The body of a plasma chamber is made of two equal halves, upper and lower, that meet at mid-height along both sides. Design the half. With 200 chambers a year we need 400.

Inside, the body is 140 mm square with corners of 12 mm radius, to match the openings of the front flange and the rear wall. It runs 237 mm from one to the other, and both joints must be vacuum tight. The finished body slides through a panel window 150 mm square with corners of 17 mm, and needs some clearance there.

Tray rails will be fixed to the side walls of the lower half, and electrode hangers to the roof of the upper one, so the walls should be flat.

Full vacuum inside, atmosphere outside: 0.101 N/mm². Keep a factor of 2 on yield. The inner face meets argon, oxygen, nitrogen and air plasma, and a cut-out stops the power at 75 °C.

Flat walls under atmosphere bend most at the corners of the square. With 4 mm walls the moment there is 0.101 x 144² / 12 = 175 N mm per mm of length, which gives 175 x 6 / 4² = 66 MPa. Stainless 304 yields at 205, a factor of 3.1. With 3 mm it would be 115 MPa and 1.8, too little.

Each half is a U, laser cut and folded on a punch of 12 mm radius. The corners, where the stress is highest, are thus unbroken sheet. The seams run along the middle of the sides, where the moment is only half as large.

Outside, the body measures 148 mm, which leaves 1 mm a side in the panel's window. The ends are plain and square for butt welds to flange and rear wall.

304 welds well and withstands oxygen plasma. After welding it is electropolished, which leaves less surface to hold gas. Both halves are the same blank with the same two bends.

The part in CadQuery (millimetres):

```python
"""Chamber shell. Upper or lower half of the body, seamed along its sides."""

import cadquery as cq

BORE, BORE_R, WALL, CHAMBER_L = 140, 12, 4, 240
NECK = BORE + 2 * WALL
BACK_LIP = 3


def trough(width, length, r):
    """Half of a square bar, open side at z = 0, with its two lower long edges rounded."""
    return (
        cq.Workplane("XY", origin=(0, 0, -width / 2))
        .box(width, length, width / 2, centered=(True, True, False))
        .edges("|Y and <Z")
        .fillet(r)
    )


length = CHAMBER_L - BACK_LIP
shell = trough(NECK, length, BORE_R + WALL).cut(trough(BORE, length, BORE_R))

result = shell
```
